Fixed half of a plug's cord clamp; self-extinguishing; 100,000 a year. Millimetres: heights from the plug's centre plane, depths behind its rear wall.

It rests at height 2.35 on two fins, 15.2 to 27.3 from the axis. Mortises in the wall, 3.8 wide, 3.1 high and 2.5 through, start at that height at ±18.5. Two 4x25 screws, heads 7.6x3, pass the fins at ±19.3, depth 7.9; their tips must lie 18.5 beyond the plane. Torque is 1.2 N m.

Cords of 21.5 to 29 are gripped directly, on radius 14.6 centred 3.2 below the plane, against half of a 133 N pull. Thinner ones use a removable liner on that radius, with a central 2.4 peg, 6 long, at depth 7.9, and a snap arm 4 wide. The arm's barb, at heights 19 to 21.6, catches at depth 12.4 and is released from behind.

Stay within radius 28.

I mould this half round in PA6 V0, drawn along the screws, so that bore, screw holes and peg hole all come out in one direction. Only the window for the liner's barb, in the rear wall, needs a side core.

The jaw is 15.4 mm long with an outside radius of 25.6 mm. Inside it is hollow: two end walls of 2.8 mm and a middle rib of 2.2 mm reach the bore. That avoids thick nylon, and without the liner these three edges bite the jacket.

The screw heads seat at height 6.5 mm, which puts the tips of 25 mm screws where they are wanted and leaves 4.1 mm of nylon between head and fin. Their pockets are 8.2 mm wide at the seat and open outward for the driver.

Two tenons, 3.6 × 3 mm, enter the mortises with 0.1 mm a side. They keep the jaw from shifting sideways while the other half moves.

The model, in CadQuery:

```python
"""Head jaw. y is the height; z = 0 lies 51 in front of the rear wall's outer face, and depth runs toward -z."""

import cadquery as cq

DRAFT = 0.6
PLAY = 0.2
REAR_Z = -51
FIN_T = 4.7
REAR_T = 2.5
TENON_X = 18.5
TENON_W = 3.6
TENON_T = 3
FLOOR_Z = REAR_Z + REAR_T
JAW_R = 25.6
JAW_T = 15.4
CLAMP_X = 19.3
CLAMP_Z = -58.9
CLAMP_SEAT = 6.5
CLAMP_POCKET = 8.4
CLAMP_HOLE = 4.3
JAW_WALL = 2.8
JAW_RIB = 2.2
HEAD_HOLLOW = 14
GRIP_R = 14.6
GRIP_Y = -3.2
PEG_D = 2.6
PEG_L = 6
HOOK_W = 4
HOOK_Y = 19
HOOK_Z = 4.5
BARB_L = 2.6
JAW_FACE = cq.Plane(origin=(0, FIN_T / 2, CLAMP_Z), xDir=(1, 0, 0), normal=(0, 1, 0))


def hook_window():
    """In a jaw's rear wall: the insert's barb catches here, and is pressed back through it to take the insert out."""
    return cq.Workplane("XY", origin=(0, HOOK_Y - PLAY, CLAMP_Z - HOOK_Z - JAW_R)).box(
        HOOK_W + 2 * PLAY, BARB_L + 2 * PLAY, JAW_R, centered=(True, False, False)
    )


def jaw(half_width, round_r, reach):
    """A hollow half round whose three ribs bite the cord; it is drawn from its mould along y."""
    axis = cq.Workplane("XY", origin=(0, 0, CLAMP_Z))
    pocket_w = (JAW_T - 2 * JAW_WALL - JAW_RIB) / 2
    peg_boss = cq.Workplane(JAW_FACE).circle(PEG_D / 2 + 1).extrude(JAW_R, taper=-DRAFT)
    hollow = (
        cq.Workplane(JAW_FACE)
        .rarray(1, pocket_w + JAW_RIB, 1, 2)
        .rect(2 * reach, pocket_w)
        .extrude(JAW_R, taper=DRAFT)
        .cut(peg_boss)
        .intersect(axis.cylinder(JAW_T, JAW_R - JAW_WALL))
    )
    grip = cq.Workplane("XY", origin=(0, GRIP_Y, CLAMP_Z)).cylinder(JAW_T + 1, GRIP_R)
    peg_hole = cq.Workplane(JAW_FACE).circle(PEG_D / 2).extrude(GRIP_Y + GRIP_R + PEG_L + 0.5 - FIN_T / 2)
    peg_tip = cq.Solid.makeCone(
        PEG_D / 2, PEG_D / 2 - 0.4, JAW_R - JAW_WALL - FIN_T / 2, JAW_FACE.origin, JAW_FACE.zDir
    )
    return (
        cq.Workplane(JAW_FACE)
        .rect(2 * half_width, JAW_T)
        .extrude(JAW_R, taper=DRAFT)
        .intersect(axis.cylinder(JAW_T + 1, JAW_R))
        .faces("<Z")
        .edges(">Y")
        .fillet(round_r)
        .cut(hollow)
        .cut(grip)
        .cut(peg_hole)
        .cut(cq.Workplane(obj=peg_tip))
        .cut(hook_window())
    )


clamp_pockets = (
    cq.Workplane(JAW_FACE)
    .workplane(offset=CLAMP_SEAT - FIN_T / 2)
    .rarray(2 * CLAMP_X, 1, 2, 1)
    .circle(CLAMP_POCKET / 2 - 0.1)
    .extrude(JAW_R, taper=-DRAFT)
)
part = jaw(JAW_R + 1, 4.5, HEAD_HOLLOW).cut(clamp_pockets)
for x in (-CLAMP_X, CLAMP_X):
    clamp_hole = cq.Solid.makeCone(
        CLAMP_HOLE / 2 + 0.1,
        CLAMP_HOLE / 2 - 0.05,
        CLAMP_SEAT,
        cq.Vector(x, FIN_T / 2, CLAMP_Z),
        JAW_FACE.zDir,
    )
    part = part.cut(cq.Workplane(obj=clamp_hole))

# tenons in the housing's rear wall hold this jaw against the fins
tenons = (
    cq.Workplane(JAW_FACE)
    .center(0, CLAMP_Z - FLOOR_Z + PLAY + (REAR_T + 1) / 2)
    .rarray(2 * TENON_X, 1, 2, 1)
    .rect(TENON_W, REAR_T + 1)
    .extrude(TENON_T, taper=DRAFT)
)

result = part.union(tenons)
```
